This is the wearing part of a key-pin tool: the punch that drives a roll pin out of a 1.7 mm hole through a holder up to 8 mm thick.

It lies in a guide tube whose last 10 mm has a 2.0 mm bore. Its back end rests on a flat floor 37.5 mm behind the tube's mouth, and a small screw pinches its side near that end. With the tool open, the face that backs the key is 22.7 mm ahead of the tube's mouth, and 10 mm of that must stay free for laying the key in. Closing brings the tube 13.3 mm nearer.

The push reaches about 1,100 N on a seized pin. The locksmith changes a broken punch by drawing it forward through a 2.5 mm wide notch. We need 10,000 a year, plus spares.

To pass a 1.7 mm hole the tip is 1.56 mm across. It is 10 mm long, so it crosses an 8 mm holder with some to spare. A 1 mm cone joins it to the shank without a sharp step. Tip and cone reach 11 mm from the tube, which leaves 11.7 mm free for the key.

The shank is 1.95 mm by 37.5 mm: close in the 2.0 mm bore, supported up to the cone, and slim enough for the notch. A 0.2 mm chamfer at the back helps it into its hole.

At 1,100 N the tip is pressed to 575 MPa. Taking all 11 mm as thin and the end as free, it buckles at about 1,240 N. That calls for hard steel, so the punch is O1 wire, cut, hardened to about 59 HRC and ground. The price is brittleness: a tip levered sideways will snap, which is why it is replaceable.

The part in FreeCAD (millimetres):

```python
"""Front punch rod."""

import FreeCAD as App
import Part
from FreeCAD import Vector

face_y = -4.5
shank_hole_d, floor_y = 2, 6  # the punch's back end bears on this floor, 10.5 mm behind the face (face_y) that the tube stands out from
rod_out = 27
shank_d, shank_l = shank_hole_d - 0.05, floor_y - face_y + rod_out
shank_chamfer, punch_cone = 0.2, 1
front_tip = (1.56, 10)


def punch_profile(tip_d, tip_l):
    """Corners (r, z) from the seated end to the tip."""
    r, root = shank_d / 2, shank_l + punch_cone
    return [(r - shank_chamfer, 0), (r, shank_chamfer), (r, shank_l), (tip_d / 2, root), (tip_d / 2, root + tip_l)]


def punch_rod(tip_d, tip_l):
    profile = punch_profile(tip_d, tip_l)
    corners = [(0, 0), *profile, (0, profile[-1][1]), (0, 0)]
    outline = Part.makePolygon([Vector(r, 0, z) for r, z in corners])
    return Part.Face(outline).revolve(Vector(0, 0, 0), Vector(0, 0, 1), 360)


result = punch_rod(*front_tip)
Part.show(result)
```
